The operator pulls and steers a hanging sack clamp by a bar at its front. Gloves are usual, so leave 50 mm between the bar and anything behind it.

The clamp's body is an upside-down U of 2 mm sheet, 366 mm wide inside. The bar is to be welded under the top sheet, between the sides. Behind the front edge, 180 mm of the sheet's underside is free. In front there is no limit, but each gram hangs at the end of a 3 m arm, so keep it light.

Normal steering takes 150 N or so. Somebody will also lean on it: allow 800 N downward in the middle. The finish must stand cement dust and sweat. Make 300 a year.

One bent tube makes the grip and both its legs, with no joints near the hand. It is a U of 20 mm tube, 1.5 mm thick, a thickness that a gloved hand closes round.

The legs' centres are 346 mm apart, so the outsides just fill the 366 mm between the body's sides and can be welded to them as well as to the top. Each leg has 60 mm of straight tube under the sheet. The 65 mm bends begin at the front edge and carry the grip forward, which leaves 55 mm for the fingers.

With 800 N in the middle, and the ends counted as free to tilt, the grip bends with 800 × 0.346 / 4 = 69 N m. The tube's modulus is 0.375 cm³, so the stress is 184 MPa, under the 235 of S235. The same bend radius at both corners needs one tool. Paint covers it together with the body.

The model, in build123d:

```python
"""Grab bar. The legs end at y = 0 and the grip lies toward +y, with z up: the sheet's front edge is at y = 60, its underside at z = 10.

BAR_FRONT and BAR_END are measured from the clamp's upright axis, negative toward the front.
"""

from build123d import *

SHELL_W = 370
SHELL_T = 2
HANDLE_D, HANDLE_WALL, HANDLE_R = 20, 1.5, 65
BAR_FRONT, BAR_END = -400, -275
SHELL_INSIDE = SHELL_W - 2 * SHELL_T
GRAB_BAR = dict(span=SHELL_INSIDE - HANDLE_D, rise=BAR_END - BAR_FRONT)


def handle(span, rise):
    with BuildPart() as tube:
        with BuildLine():
            FilletPolyline((-span / 2, 0), (-span / 2, rise), (span / 2, rise), (span / 2, 0), radius=HANDLE_R)
        with BuildSketch(Plane(origin=(-span / 2, 0, 0), z_dir=(0, 1, 0))):
            Circle(HANDLE_D / 2)
            Circle(HANDLE_D / 2 - HANDLE_WALL, mode=Mode.SUBTRACT)
        sweep()
    return tube.part


result = handle(**GRAB_BAR)
```
